Please design the pinion that passes torque from the first to the second stage of a gripper's gearbox. It turns freely on a 6 mm shaft that belongs to another stage.

Two sintered bushes, 6 x 8 x 6 mm, carry it and are pressed into it. Above the gearbox floor they reach from 0.1 to 6.1 mm and from 8.1 to 14.1 mm, and their outer ends take the end float.

A driving wheel with an 11 mm bore, 3.5 mm thick, is pressed on it with its underside at 3 mm. The driven wheel has 71 teeth, module 0.6, 20° pressure angle, unshifted. Its axis is 28 mm away and its teeth lie from 9.2 to 13 mm.

The torque is 0.48 Nm in boost, the speed 970 rpm, in grease, both ways. Build quantity: 1,500 a year.

At 28 mm, 22 teeth fit with 0.1 mm to spare, and a shift of 0.15 module takes up 0.09 mm of it. The tip is 14.58 mm and the root 11.9 mm, which leaves 1.9 mm of steel over the 8 mm bore.

The teeth run from 6.5 to 13.5 mm above the floor. They cover the driven wheel at both edges, and their lower end is the shoulder against which the driving wheel is pressed. Its seat is 11.03 mm across, 0.03 mm tight, and smaller than the tooth root, so the hob runs out over it.

In all the pinion is 13 mm long against 14 mm over the bushes. They stand out at both ends, so bronze rubs on the neighbours and hard steel doesn't.

0.48 Nm / 6.6 mm is 73 N at the teeth. Case-hardened 16MnCr5 takes that with wear in hand. Bore and seat are ground after hardening, which brings them true to each other.

CAD program (build123d, mm):

```python
"""Pinion A. z = 0 is the underside of the driving wheel, 3 mm above the gearbox floor."""

import math
from build123d import *

def polar(radius, angle, about=(0, 0)):
    return about[0] + radius * math.cos(math.radians(angle)), about[1] + radius * math.sin(math.radians(angle))


LEAD = 0.3  # lead-in of seats and bores
PRESS = 0.03
PRESSURE_ANGLE, BACKLASH = 20, 0.04
PINION_A = (0.6, 22, 0.15)


def tip_d(gear):
    return round(gear[0] * (gear[1] + 2 + 2 * gear[2]), 2)


BUSH = (6, 8, 6)  # sintered, pressed in on a sizing mandrel
WHEEL_SEAT_D = 11
WHEEL_A_T = 3.5
PINION_A_TEETH = (WHEEL_A_T, 10.5)
PINION_A_TURNED = [(WHEEL_SEAT_D + PRESS, -2.5, LEAD), (WHEEL_SEAT_D + PRESS, PINION_A_TEETH[0], 0), (tip_d(PINION_A), PINION_A_TEETH[0], 0.2), (tip_d(PINION_A), PINION_A_TEETH[1], 0.2)]


def level(z):
    return Plane.XY.offset(z)


def chamfered(steps):
    """The (radius, height) points of a turned contour, its corners broken."""
    points = [(0, steps[0][1]), *[(d / 2, z) for d, z, _ in steps], (0, steps[-1][1])]
    out = []
    for before, here, after, (_, _, c) in zip(points, points[1:], points[2:], steps):
        toward = lambda p: tuple(h + c * (q - h) / math.dist(p, here) for h, q in zip(here, p))
        out += [toward(before), toward(after)] if c else [here]
    return out


def half_section(steps, bore=0, lead=LEAD):
    low, high, r = steps[0][1], steps[-1][1], bore / 2
    inside = [(r + lead, high), (r, high - lead), (r, low + lead), (r + lead, low)] if bore and lead else [(r, high), (r, low)]
    with BuildSketch(Plane.XZ) as sketch:
        Polygon(*chamfered(steps), *inside, align=None)
    return sketch.sketch


def tooth_gaps(gear):
    """The gaps between involute teeth; a tooth points along +X."""
    m, teeth, shift = gear
    alpha = math.radians(PRESSURE_ANGLE)
    base, root, out = m * teeth / 2 * math.cos(alpha), m * (teeth / 2 - 1.25 + shift), tip_d(gear) / 2 + 0.1
    involute = lambda a: math.tan(a) - a
    half_tooth = (math.pi / 2 + 2 * shift * math.tan(alpha) - BACKLASH / m) / teeth + involute(alpha)
    flank = lambda r, side: polar(r, side * math.degrees(math.pi / teeth - half_tooth + involute(math.acos(min(base / r, 1)))))
    foot = max(root, base)
    with BuildSketch() as gap:
        with BuildLine():
            for side in (1, -1):
                ThreePointArc(flank(foot, side), flank((2 * foot + out) / 3, side), flank(out, side))
                if foot > root:
                    Line(flank(root, side), flank(foot, side))
            Line(flank(root, 1), flank(root, -1))
            ThreePointArc(flank(out, 1), (out, 0), flank(out, -1))
        make_face()
    with BuildSketch() as gaps:
        with PolarLocations(0, teeth, start_angle=180 / teeth):
            add(gap.sketch)
    return gaps.sketch


def hobbed(gear, z0, z1):
    extrude(level(z0) * tooth_gaps(gear), z1 - z0, dir=(0, 0, 1), mode=Mode.SUBTRACT)


with BuildPart() as pinion:
    revolve(half_section(PINION_A_TURNED, BUSH[1]), Axis.Z)
    hobbed(PINION_A, *PINION_A_TEETH)

result = pinion.part
```
